A robot's hand tilts in this fork at the forearm's end. Datum: where the forearm's axis (x, forward) meets the tilt axis (y, left).

- Forearm at x −240: 9 mm holes at (y, z) (±62, −34), (±34, −62), (−62, 34), (−34, 62); M8 threads at (65, 30), (55, 46). An input unit enters there, 98 (to x −234), 90 (to x −204), then 60 mm wide (to −158).
- Hand: 86 mm wide, back radius 57, swings −125° to +120°. At 0° its nose, 80 mm wide, ends at x 113; its flange and the tool's hub, 125 mm wide, reach from x 120 to 150. Its bearings: 115 × 13 mm from y −53, 78 × 10 mm from y 54; seals 100 and 72 mm, from |y| 45.
- Tilt gear: 180 mm, y −67 to −83.
- Cross unit at x −112: 83 mm wide, its 102 × 6 mm flange seated at y −59; far bearing 32 × 10 mm from y 17.
- Gear cover joint at y −80.
- 2 kN, any direction, at x 315. Oil inside.
- 1,500 a year.

The housing hangs at the end of the arm, so it is aluminium A356. Its inner rooms need cores, hence a sand casting with milled bores.

Two cheeks hold the hand, 90 mm apart. Their bearings' middles lie 118 mm apart, so 2 kN sideways at 315 mm load each with 630 / 0.118 = 5.3 kN. The space between the cheeks is cut to the hand's swing at both ends.

The gear cheek is a dish, open to the right: gears go in at y −80, and its rim, 13 mm thick, takes the cover's M5 threads. The other cheek is cored to an even wall of about 10 mm.

At the forearm, 1.1 kNm on eight M8 screws make up to 3.9 kN each. Six go into threads here. Two pass through from a scoop in the neck, where their heads get milled seats.

The thin bearing rings sit 0.02 mm tight and go into the warmed housing.

The part in build123d (millimetres):

```python
"""Wrist housing."""

import math
from collections import namedtuple
from functools import cache
from build123d import *

RANGES = ((-180, 180), (-90, 150), (-180, 75), (-400, 400), (-125, 120), (-400, 400))
WAYS = {"+X": (1, 0, 0), "-X": (-1, 0, 0), "+Y": (0, 1, 0), "-Y": (0, -1, 0), "+Z": (0, 0, 1), "-Z": (0, 0, -1)}
PITCH = {3: 0.5, 4: 0.7, 5: 0.8, 6: 1, 8: 1.25, 10: 1.5, 12: 1.75, 16: 2, 20: 1.5, 36: 1.5}  # M20 and M36 are fine
CLEAR = {3: 3.4, 4: 4.5, 5: 5.5, 6: 6.6, 8: 9, 10: 11, 12: 13.5, 16: 17.5}
LEAD_IN = 0.5
SEAT_STOCK = 2
THIN_TIGHT = 0.02
SYNC_MARK = (12, 3, 1.5)  # notches that stand in line at each axis' zero
CUT = Mode.SUBTRACT
Holes = namedtuple("Holes", "way at d depth kind runout", defaults=["drill through", 2])  # runout: pitches drilled past a blind thread
Teeth = namedtuple("Teeth", "module count start end play angle", defaults=[20])  # play: the mesh's backlash, half off each gear


def arc(radius, angles, centre=(0, 0)):
    return [(centre[0] + radius * math.cos(math.radians(a)), centre[1] + radius * math.sin(math.radians(a))) for a in angles]


def corners(du, dv, centre=(0, 0)):
    return [(centre[0] + a * du / 2, centre[1] + b * dv / 2) for a, b in ((1, 1), (-1, 1), (-1, -1), (1, -1))]


def holes(way, level, points, *sizes):
    """Holes in the face at that level; points are (y, z), (x, z) or (x, y)."""
    k = "XYZ".index(way[1])
    return Holes(way, [(*p[:k], level, *p[k:]) for p in points], *sizes)


def on(point, way, spin=0):
    """A place with its z along way."""
    return Plane(point, (0, 1, 0) if way[1] == "X" else (1, 0, 0), WAYS[way]).location * Rot(0, 0, spin)


def centres(a, b):
    return a.module * (a.count + b.count) / 2


OUTPUT_PLAY = 0.1
TILT_TEETH, SLEEVE_TEETH = Teeth(2, 88, 67, 83, OUTPUT_PLAY), Teeth(2, 24, 66.5, 83.2, OUTPUT_PLAY)
WRIST_SPLIT, TUBE_FLANGE, CHEEK_GAP, GEAR_FLOOR, GEAR_FACE, CAP_FACE, SIDE_PAD = -240, 24, 45, -65, -80, 116, 85
CROSS_X = -centres(TILT_TEETH, SLEEVE_TEETH)
WRIST_NECK = [(WRIST_SPLIT, -78, 78, -77, 77, 27), (-170, -78, 78, -80, 80, 25), (-90, -78, 77, -85, 85, 24), (0, -76, 72, -88, 88, 22)]
SUPPORT_CHEEK = [(0, 30), (88, 30), (93, 58, 20), (89, 80, 20), (70, 106, 8), (44, CAP_FACE), (0, CAP_FACE)]
GEAR_CHEEK = 106
GEAR_ROOM = 93
LOBE = 66
LOBE_ROOM = 53.5
WRIST_SCREWS, SCOOP_SCREWS = [(-62, 34), (-34, 62), (-62, -34), (-34, -62), (34, -62), (62, -34)], [(65, 30), (55, 46)]
SCOOP_SEAT, SCOOP_CORNER, SCOOP_SUNK = (12, 22), 4.5, 7  # the seat of each scoop screw is milled from the side, to so far past its axis
SCOOP_SEATS = [(WRIST_SPLIT + TUBE_FLANGE + SCOOP_SEAT[0] / 2, y - SCOOP_SUNK, z) for y, z in SCOOP_SCREWS]
GEAR_COVER_SCREWS = arc(99.5, (20, 58, 302, 340)) + [(x, side * z) for x, z in ((-58.5, 84), (-102, 67.5)) for side in (1, -1)] + arc(59.5, (125, 180, 235), (CROSS_X, 0))
CARRIER_PILOT, CARRIER_BODY = 98, 90
CROSS_BORE, CROSS_FLANGE, CROSS_SEAT, CROSS_BOSS = 83, 102, 59, 17
CROSS_SCREWS = arc(46.5, (62, 120, 180, 240, 298))
BEVEL_ROOM, SUPPORT_BOSS = (-33, 64), 67
TILT_BEARING, SUPPORT_BEARING = 53, 54  # their shoulders, from the wrist's middle
WRIST_HOLES = {
    "pilot": holes("-X", WRIST_SPLIT, [(0, 0)], CARRIER_PILOT, 6, "bore"),
    "carrier": holes("-X", WRIST_SPLIT + 6, [(0, 0)], CARRIER_BODY, 32, "bore"),
    "screws": holes("-X", WRIST_SPLIT, WRIST_SCREWS, 8, 19, "tap"),
    "scoop screws": holes("-X", WRIST_SPLIT, SCOOP_SCREWS, CLEAR[8], TUBE_FLANGE + SEAT_STOCK),
    "tilt bearing": holes("-Y", GEAR_FLOOR, [(0, 0)], 115 - THIN_TIGHT, -GEAR_FLOOR - TILT_BEARING, "bore"),
    "tilt seal": holes("-Y", -TILT_BEARING, [(0, 0)], 100, TILT_BEARING - CHEEK_GAP, "bore through"),
    "cross flange": holes("-Y", GEAR_FLOOR, [(CROSS_X, 0)], CROSS_FLANGE + 1, -GEAR_FLOOR - CROSS_SEAT, "recess"),
    "cross carrier": holes("-Y", -CROSS_SEAT, [(CROSS_X, 0)], CROSS_BORE, CROSS_SEAT + BEVEL_ROOM[0], "bore through"),
    "cross screws": holes("-Y", -CROSS_SEAT, [(CROSS_X + x, z) for x, z in CROSS_SCREWS], 5, 11, "tap"),
    "cross bearing": holes("-Y", CROSS_BOSS, [(CROSS_X, 0)], 32, 11, "bore"),  # with end float
    "cover screws": holes("-Y", GEAR_FACE, GEAR_COVER_SCREWS, 5, 12, "tap"),
    "cap": holes("+Y", CAP_FACE, [(0, 0)], 80, 13, "bore through"),
    "support bearing": holes("+Y", SUPPORT_BOSS, [(0, 0)], 78 - THIN_TIGHT, SUPPORT_BOSS - SUPPORT_BEARING, "bore"),
    "support seal": holes("+Y", SUPPORT_BEARING, [(0, 0)], 72, SUPPORT_BEARING - CHEEK_GAP, "bore through"),
    "plug": holes("+Y", SIDE_PAD, [(-142, 32)], 20, 22, "tap through"),
    "equipment": holes("+Y", SIDE_PAD, [(-142, 8), (-142, -42)], 6, 10, "tap"),
    "spare": holes("+Y", SIDE_PAD, [(-142, -26)], 6, 10, "tap"),
}


def outline(points):
    """A face through (u, v) or (u, v, corner radius)."""
    spots, ends = [Vector(*p[:2]) for p in points], []
    for k, p in enumerate(spots):
        a, b = (spots[k - 1] - p).normalized(), (spots[(k + 1) % len(spots)] - p).normalized()
        r, half = points[k][2] if len(points[k]) > 2 else 0, math.radians(a.get_angle(b)) / 2
        ends.append((p + a * (r / math.tan(half)), p + (a + b).normalized() * (r / math.sin(half) - r), p + b * (r / math.tan(half))) if r else (p,))
    edges = []
    for here, after in zip(ends, ends[1:] + ends[:1]):
        edges += [Edge.make_three_point_arc(*here)] if len(here) > 1 else []
        edges.append(Edge.make_line(here[-1], after[0]))
    return Face(Wire(edges))


def oblong(du, dv, centre=(0, 0), r=0):
    return [(*p, r) for p in corners(du, dv, centre)]


def pear(big, small, x):
    """Two circles on the u axis, at 0 and at x (to the left), with their tangents."""
    a = math.degrees(math.acos((big - small) / x))
    p, q = arc(big, (a, 0, -a)), arc(small, (-a, 180, a), (x, 0))
    return Face(Wire([Edge.make_three_point_arc(*p), Edge.make_line(p[2], q[0]), Edge.make_three_point_arc(*q), Edge.make_line(q[2], p[0])]))


def across(axis, level):
    return {"X": Plane.YZ.offset(level), "Y": Plane.XZ.offset(-level), "Z": Plane.XY.offset(level)}[axis]


def slab(axis, start, end, sketch, mode=Mode.ADD, place=Location()):
    """Extrudes a sketch, or a list of them, along an axis."""
    sketches = sketch if isinstance(sketch, list) and isinstance(sketch[0], (list, Face)) else [sketch]
    faces = [place * (across(axis, start) * (outline(s) if isinstance(s, list) else s)) for s in sketches]
    extrude(faces, end - start, dir=(place * Pos(WAYS["+" + axis])).position - place.position, clean=False, mode=mode)


def bosses(axis, start, end, points, d, mode=Mode.ADD):
    discs = [across(axis, start) * Pos(*p) * Face(Wire.make_circle(d / 2)) for p in points]
    extrude(discs, end - start, dir=WAYS["+" + axis], clean=False, mode=mode)


def spun(profile, place=Location(), mode=Mode.ADD):
    """Revolves (radius, z) points about the z of that place."""
    revolve(place * (Plane.XZ * outline(profile)), Axis.Z.located(place), clean=False, mode=mode)


def octagon(row, wall=0.0):
    """A section with cut and rounded corners."""
    x, y0, y1, z0, z1, c = row
    y0, y1, z0, z1, r, c = y0 + wall, y1 - wall, z0 + wall, z1 - wall, 0.7 * c - wall, c - 0.6 * wall
    return [(*p, r) for p in ((y0 + c, z0), (y1 - c, z0), (y1, z0 + c), (y1, z1 - c), (y1 - c, z1), (y0 + c, z1), (y0, z1 - c), (y0, z0 + c))]


def lofted(rows, wall=0.0, ruled=False, mode=Mode.ADD):
    loft([across("X", row[0]) * outline(octagon(row, wall)) for row in rows], ruled=ruled, mode=mode)


def hole_profile(h):
    r, blind = h.d / 2, "through" not in h.kind
    if h.kind == "seat":
        return [(0, 0), (r, 0), (r, h.depth), (0, h.depth)]
    mouth = [(0, 0), (r + LEAD_IN, 0), (r, -LEAD_IN)] if h.kind[:4] in ("bore", "ream") else [(0, 0), (r, 0)]
    if h.kind == "tap":
        core, deep = r - PITCH[h.d] / 2, h.depth + h.runout * PITCH[h.d]
        return mouth + [(r, -h.depth), (core, -h.depth), (core, -deep), (0, -deep - 0.36 * core)]
    if h.kind == "ream":
        return mouth + [(r, -h.depth), (r - 0.1, -h.depth), (r - 0.1, -h.depth - 0.6), (0, -h.depth - 0.6 - 0.36 * (r - 0.1))]
    return mouth + [(r, -h.depth), (0, -h.depth - 0.36 * r * (blind and h.kind == "drill"))]


def drill(*groups, place=Location()):
    tools = [Solid.revolve(Plane.XZ * outline(hole_profile(h)), 360, Axis.Z) for h in groups]
    add([place * on(p, h.way) * tool for h, tool in zip(groups, tools) for p in h.at], mode=CUT)


def sync_mark(point, way, spin=0):
    slab("Z", -SYNC_MARK[2], 3, oblong(*SYNC_MARK[:2], r=1), CUT, on(point, way, spin))


@cache
def wrist_casting():
    hand = [(0, 0), (45, 0), (45, 46), (41.7, 52), (41.7, 117), (65, 117), (65, 152), (0, 152)]  # nose, flange and tool plate, with room
    with BuildPart() as wrist:
        lofted(WRIST_NECK)
        spun(SUPPORT_CHEEK, on((0, 0, 0), "+Y"))
        spun([(0, 30), (92, 30), (GEAR_CHEEK - 0.5, 56, 10), (GEAR_CHEEK - 0.5, 70), (0, 70)], on((0, 0, 0), "-Y"))
        slab("Y", GEAR_FACE, -60, pear(GEAR_CHEEK, LOBE, CROSS_X))
        slab("Y", 60, SIDE_PAD, oblong(32, 104, (-142, -3), 15))
        slab("Y", 60, SIDE_PAD - 3, oblong(70, 48, (-100, 0), 5))
        bosses("Z", 70, 91, [(-100, -52)], 24)
        # the gap between the cheeks, and the room that the hand sweeps
        bosses("Y", -CHEEK_GAP, CHEEK_GAP, [(0, 0)], 122, CUT)
        slab("Y", -CHEEK_GAP, CHEEK_GAP, [(0, 0), *arc(220, (-RANGES[4][1], -60, 0, 60, -RANGES[4][0]))], CUT)
        for end in RANGES[4]:
            spun([(min(r, CHEEK_GAP - 0.5) if z < 50 else r, z) for r, z in hand], Rot(0, end, 0) * on((0, 0, 0), "+X", math.copysign(90, end)), CUT)
        slab("X", WRIST_SPLIT + TUBE_FLANGE + SEAT_STOCK, -164, [(55, 18, 7), (100, 18), (100, 100), (44, 100), (44, 42, 7)], CUT)  # scoop for two screws
        slab("Y", CAP_FACE - 7, CAP_FACE, oblong(20, 11, (0, -53), 5), CUT)  # dimple under the cap
        spun([(0, -5), (6, -5, 2), (9, 6), (0, 6)], Pos(-168, 65.5, -67.5) * Rot(-135, 0, 0), CUT)  # and on the neck's lower edge
        for angle in (-30, 20):  # flats on the cheek's front
            slab("X", 90.5, 100, oblong(30, 24, (68, 0), 4), CUT, Rot(0, angle, 0))
        sync_mark((91, CHEEK_GAP + 5, 0), "+X")
        # oil spaces
        slab("Y", GEAR_FACE, GEAR_FLOOR, pear(GEAR_ROOM, LOBE_ROOM, CROSS_X), CUT)
        slab("Y", BEVEL_ROOM[0], 33, oblong(130, 88, (CROSS_X - 21, 0), 43.9), CUT)
        slab("Y", 20, BEVEL_ROOM[1], [(CROSS_X + u, v, 43 if u > 0 else 12) for u, v in corners(87, 87)], CUT)
        bosses("X", WRIST_SPLIT, -160, [(0, 0)], 86, CUT)
        bosses("Y", GEAR_FLOOR, -CROSS_SEAT, [(CROSS_X, 0)], CROSS_BORE, CUT)
        bosses("Y", CROSS_BOSS, BEVEL_ROOM[1] + 1, [(CROSS_X, 0)], 44)
        spun([(0, CROSS_BOSS), (13, CROSS_BOSS), (11.5, BEVEL_ROOM[1], 5), (0, BEVEL_ROOM[1])], on((CROSS_X, 0, 0), "+Y"), CUT)  # the boss of the cross shaft's bearing is cored
        spun([(0, SUPPORT_BOSS), (47, SUPPORT_BOSS, 2), (47, 53, 4), (82, 53, 4), (80, 78, 8), (64, 99.5, 4), (52, 104), (0, 104)], on((0, 0, 0), "+Y"), CUT)  # cored through both bores
    return wrist.part


with BuildPart() as wrist:
    add(wrist_casting())
    drill(*WRIST_HOLES.values())
    for x, y, z in SCOOP_SEATS:
        slab("Y", y, SIDE_PAD, oblong(*SCOOP_SEAT, (x, z), SCOOP_CORNER), CUT)

result = wrist.part
```
